At the elbow of a small robot arm, the forearm's hub sits on a keyed 8 mm gearbox shaft and needs something in front to hold it there. The hub's face is flat and 44 mm across. Its keyway reaches 5.4 mm from the axis, and the shaft ends 0.5 mm below the face, with an M3 thread 14 mm deep in its centre. Behind the hub, a collar on the shaft takes the clamping force. The joint swings through 250° with up to 3.8 N m, which the key carries. Customers watch the arm through glass, in air with sugar and mist in it, so the piece is also the joint's visible finish. 300 a year.

This is a washer that people look at. It is turned from 6061 bar and anodised lime, which stands up to damp and wiping.

To clamp the hub it must press on the hub's face and not on the shaft. At 26 mm across it bears well outside the keyway, and the 0.5 mm gap above the shaft's end stays open. A 5 mm floor bridges the bore under the screw's head. With a 12 mm M3 screw that leaves 7 mm below the floor, 6.5 mm of it in the shaft.

The cap is 12 mm high. Its 3.4 mm hole opens into a 6 mm recess above the floor, where the screw's head lies 4 mm below the top, out of sight from most angles. A 4 mm bevel with 3 mm rounding softens the outer rim for wiping.

The model, in CadQuery:

```python
"""Elbow cap."""

import cadquery as cq

CLEAR = {3: 3.4, 4: 4.5, 5: 5.5, 6: 6.6}
CAPS = {"shoulder": (34, 16, 5), "elbow": (26, 12, 3)}
CAP_FLOOR = 5
name = "elbow"

d, high, screw = CAPS[name]
part = (
    cq.Workplane("XZ")
    .polyline([
        (CLEAR[screw] / 2, 0), (d / 2, 0), (d / 2, high - 4), (d / 2 - 4, high), (screw, high), (screw, CAP_FLOOR),
        (CLEAR[screw] / 2, CAP_FLOOR),
    ])
    .close()
    .revolve(360, (0, 0, 0), (0, 1, 0))
    .edges("%CIRCLE")
    .filter(lambda e: e.radius() > d / 4 and e.Center().z > 1)
    .fillet(3)
)

result = part
```
